Please design the sleeve that carries the axle of a belt's two return rollers on a tracked vehicle. It passes through a steel box post 20.6 mm wide, in a 16 mm hole in each wall, and stays there for good.

A 10 mm axle runs through it. One roller sits on each side with the inner face of its hub 27.5 mm from the post's middle, and a nut at each end of the axle clamps the rollers' bearings against the sleeve. The bearings' inner rings are 16 mm across at the face; the seals outside them must stay free.

The belt loads the rollers with 114 N in all at 10 g. The place is wet and gritty. 200 a year.

The sleeve is both support and spacer: it carries the axle 17.2 mm beyond each wall of the post and takes the clamping force of the nuts. One piece right through does this better than loose spacers, because the axle is held over its whole 55 mm and nothing can be left out in assembly.

It is turned from S235 bar, which welds to the post. The outside is 15.875 mm, which enters the 16 mm holes and stays inside the 16 mm bearing rings. With 0.5 mm chamfers the end faces are 14.9 mm across, so they press only on the rings and not on the seals.

The bore is 10.1 mm, which lets the axle slide through. That leaves a wall of 2.9 mm, ample for 57 N a roller. The play is only 0.1 mm: welding can draw the bore in, and a coat of 0.06 mm would take 0.12 mm off it. So the bore is reamed to 10.1 mm again after welding, and bore and end faces are masked for coating. The axle goes in greased, against rust in the bare bore.

CAD program (CadQuery, mm):

```python
"""Roller boss."""

import cadquery as cq

LEAD_IN = 0.5
ROLLER_IN = 27.5
AXLE_BOSS_D = 15.875
AXLE_BORE = 10.1


result = (
    cq.Workplane("XY", origin=(0, 0, -ROLLER_IN))
    .circle(AXLE_BOSS_D / 2)
    .circle(AXLE_BORE / 2)
    .extrude(2 * ROLLER_IN)
    .faces("<Z or >Z")
    .edges()
    .chamfer(LEAD_IN)
)
```
